On the right side of a walking toy, one link moves the rear leg and carries a wing, which it rocks by 15.5 degrees. It joins a crank pin, 4.2 mm thick, to a peg on the leg, 16.7 mm away. The link's layer is 2.0 mm wide, next to the leg. The peg points from the leg toward the body: 3.6 mm thick for 1.9 mm, then 3.0 mm, with a 3.8 mm barb that begins 4.2 mm from the leg. The space inward of the link is free at the peg. The leg's end is round, 1.8 mm about the peg's axis, and the space past it is free. The wing is film, 0.4 mm thick and about 1.2 g, with a root 5.6 mm wide, a half-round notch of 3 mm in its end and a 3 mm hole 8.2 mm further on. A child slides it in by hand, and it must stay straight. 100,000 a year.

Acetal suits both jobs, as a bearing and as a spring, so link and wing clip are one moulding.

The bar is 1.8 mm thick, with 6.5 mm eyes. The barb sits beyond the link's own layer, so the far eye has a 4.8 mm boss, 2 mm long, toward the body. It ends just short of the barb, and a cone inside leads from the 3.75 mm bore to the 3.15 mm one.

Along the upper edge, a sprung finger 1.2 mm thick lies over a bed. A 30 degree ramp lifts the film's edge on to the bed. A pad on the finger, 2 mm beyond the bed, then presses the film down by 0.15 mm, and a hook drops into its hole. The slit's closed end lies in the notch; held at these two places, the wing can't twist.

Beyond the far eye a rest, 3 mm wide, supports the film, and the whole seat is raked up by 5 degrees.

The part in CadQuery (millimetres):

```python
"""Right wing link. The origin lies on the crank pin's axis, in the middle of the bar's thickness: x to the leg's peg, y up, z toward the body."""

import math
import cadquery as cq

wing_link_length = 16.7
layer, link_t = 2.0, 1.8
eye_d = 6.5
bar_w = 3.4
eye_play = 0.15
eye_boss_d, eye_cone_length = 4.8, 0.4  # behind the far eye, up to the peg's barb
barb_h = 0.35
hub_pin_d = 3.5
hub_stub_d = hub_pin_d + 2 * barb_h
link_pin_d = 3
link_stub_d = 3.6
wing_t, wing_rake, wing_lift = 0.4, 5, 2
wing_root = 5.5
wing_hole_at, wing_hole_d, clip_inset = 13.7, 3, 0.3  # a hole and a half one at the root; the clip's corners lie in them and keep the wing straight
finger_t, finger_tip, slit = 1.2, 14.7, 1.0
rest_at, rest_size = 20, (2.6, 2.4, 3)
bed_end, bed_depth, bed_ramp, pad_at, pad_press, hook_drop = 8.6, 2.3, 30, 10.6, 0.15, 0.2  # the ramp, in degrees, lifts the film's edge on to the bed


def tan(degrees):
    return math.tan(math.radians(degrees))


def link_blank(length):
    return (
        cq.Workplane("XY", origin=(0, 0, -link_t / 2))
        .box(length, bar_w, link_t, centered=(False, True, False))
        .pushPoints([(0, 0), (length, 0)])
        .circle(eye_d / 2)
        .extrude(link_t)
        .edges("|Z")
        .filter(lambda e: abs(abs(e.Center().y) - bar_w / 2) < 0.01)
        .fillet(3)
    )


def plain_link(length, bossed):
    """The near eye rides on the crank pin, the far one on the leg's peg; it won't go on the other way round.
    If bossed, the far eye rides on the peg's thick part, and has a boss that ends just short of the barb: toward -z here, toward +z once the link is mirrored."""
    stub, neck = (link_stub_d + eye_play) / 2, (link_pin_d + eye_play) / 2
    hub = (hub_stub_d + eye_play) / 2
    link = (
        link_blank(length)
        .faces("|Z")
        .edges()
        .fillet(0.4)
        .moveTo(0, 0)
        .circle(hub)
        .extrude(link_t, combine="cut")
        .edges("%CIRCLE")
        .filter(lambda e: abs(e.radius() - hub) < 0.001)
        .chamfer(0.15)
    )
    if bossed:
        boss = cq.Workplane("XY", origin=(length, 0, -link_t / 2)).circle(eye_boss_d / 2).extrude(-layer)
        stub_bore = (
            cq.Workplane("XZ", origin=(length, 0, 0))
            .polyline([
                (0, -link_t / 2 - eye_cone_length),
                (neck, -link_t / 2 - eye_cone_length),
                (stub, -link_t / 2),
                (stub, link_t / 2),
                (0, link_t / 2),
            ])
            .close()
            .revolve(360, (0, 0), (0, 1))
        )
        link = link.union(boss).cut(stub_bore)
    # the barb catches on its square edge
    neck_bore = cq.Workplane("XY", origin=(length, 0, 0)).circle(neck).extrude(link_t / 2 + layer, both=True)
    return link.cut(neck_bore)


# on the wing link: x along the wing, y off its underside
wing_seat = cq.Plane(
    origin=(0, wing_lift, 0),
    xDir=(math.cos(math.radians(wing_rake)), math.sin(math.radians(wing_rake)), 0),
    normal=(0, 0, 1),
)


def make_left_wing_link():
    stop, hook, pad = wing_root + wing_hole_d / 2 - clip_inset, wing_hole_at - wing_hole_d / 2 + clip_inset, wing_t - pad_press
    # bed and sprung finger: a pad presses the film between bed and rest, and a hook lies in the wing's hole
    clip = (
        cq.Workplane(wing_seat)
        .polyline([
            (2, -0.3), (2.6, -1.2), (bed_end, -bed_depth), (bed_end + bed_depth / tan(bed_ramp), -bed_depth), (bed_end, 0), (stop, 0), (stop, slit),
            (pad_at - 0.6, slit), (pad_at, pad), (pad_at + 0.5, pad), (pad_at + 1.1, slit - 0.3), (hook, slit - 0.3), (hook, -hook_drop), (hook + 0.6, -hook_drop),
            (finger_tip, slit - 0.2), (finger_tip, slit + finger_t), (4.4, slit + finger_t),
        ])
        .close()
        .extrude(link_t / 2 - 0.1, both=True)
    )
    # rest beyond the rear eye
    rest = (
        cq.Workplane(wing_seat)
        .center(rest_at, -rest_size[1] / 2)
        .box(*rest_size)
        .edges("|Z")
        .fillet(0.4)
    )
    return plain_link(wing_link_length, True).union(clip).union(rest)


def make_right_wing_link():
    return make_left_wing_link().mirror("XY")


result = make_right_wing_link()
```
